Packs of up to 3 kg ride on a belt 225 mm wide that slides over a fixed bed at 2 m/s. Design the bed's top sheet. One of the two in each machine stands on a scale, so keep it light.

Datum: the drive roller's axis, on the belt's centre line. Both rollers are 32 mm in diameter. The idler's axis is at 400 mm and moves in to 394 mm when the belt is changed. The belt's inner face runs 16 mm above the axes.

Two side bars carry the sheet. Their outer faces are at ±136.48 mm, and they reach 12.7 mm above and below the axes. Screws enter both from outside: M4 at 36 mm (heights ±6.5) and 63 mm (−6.5), M5 at 200, 355 and 368 mm (height 0). Five stainless ribs, 80 mm apart, are joined to the underside. The support walls' edges lie below the sides at −17. Washed daily; 600 a year.

Ribs every 80 mm carry the packs, so the sheet itself can be thin. In 1.52 mm 304 it weighs about 1.5 kg; 3 mm would put another 1.4 kg on the scale. Stainless stands up to the washing and the sliding belt, and it can be spot-welded to the ribs without marking the top with screws.

The sheet is laser-cut and bent twice into a shallow channel, 276 mm wide outside. Its sides reach down over the bars to −16, 1 mm clear of the support, and take all the screws in clearance holes. The top is level with the rollers, and its flat part is wider than the belt.

It runs from 18 to 386 mm. The idler end is the tight one: 14 mm from the axis leaves a gap of 4 mm to the roller, and still 0.5 mm when the idler is pushed in by 6. Its cut edges are brushed.

The part in FreeCAD (millimetres):

```python
"""Long bed deck."""

import FreeCAD as App
import Part
from FreeCAD import Vector

X = Vector(1, 0, 0)
THIN = 1.52
BRUSHED_EDGE = 0.3  # brushed off the cut edges that a hand meets
CLEAR = {3: 3.4, 4: 4.5, 5: 5.5, 6: 6.6, 8: 9}
LONG = 400
ROLLER_D = 32
BED_X = 138
BED_FROM = 18
DECK_SHORT_BY = 14
DECK_SCREW = (63, -6.5)
BRACKET_SCREWS = ((36, 6.5), (36, -6.5))
FORK_SCREWS = (-32, -45)


def rounded_block(half_width, bottom, top, y_from, y_to, radius):
    """A block along y with its two upper long edges rounded."""
    block = Part.makeBox(2 * half_width, y_to - y_from, top - bottom, Vector(-half_width, y_from, bottom))
    upper = [
        e for e in block.Edges
        if abs(e.CenterOfMass.z - top) < 1e-4 and abs(abs(e.CenterOfMass.x) - half_width) < 1e-4
    ]
    return block.makeFillet(radius, upper)


def cut_edges(sheet, y_from, y_to, bottom):
    """The edges in which the two sides of a flat or bent sheet end."""
    edges = []
    for e in sheet.Edges:
        c = e.CenterOfMass
        at_end = min(abs(c.y - y_from), abs(c.y - y_to), abs(c.z - bottom)) < 1e-4
        across_thickness = abs(e.Length - THIN) < 1e-4
        if at_end and not across_thickness:
            edges.append(e)
    return edges


def bed_holes(length):
    """The screws that pass through a bed's side, as (y, z, size)."""
    return [
        *((y, z, 4) for y, z in (*BRACKET_SCREWS, DECK_SCREW)),
        (length / 2, 0, 5),
        *((length + y, 0, 5) for y in FORK_SCREWS),
    ]


edge_break = BRUSHED_EDGE
length = LONG

r = ROLLER_D / 2
deck_to = length - DECK_SHORT_BY

# The bent sheet: inside radius THIN, outside radius 2 * THIN
outside = rounded_block(BED_X, -r, r, BED_FROM, deck_to, 2 * THIN)
inside = rounded_block(BED_X - THIN, -r, r - THIN, BED_FROM, deck_to, THIN)
deck = outside.cut(inside)
deck = deck.makeChamfer(edge_break, cut_edges(deck, BED_FROM, deck_to, -r))

holes = [
    Part.makeCylinder(CLEAR[size] / 2, 2 * BED_X, Vector(-BED_X, y, z), X)
    for y, z, size in bed_holes(length)
]
deck = deck.cut(holes)

result = deck
Part.show(result)
```
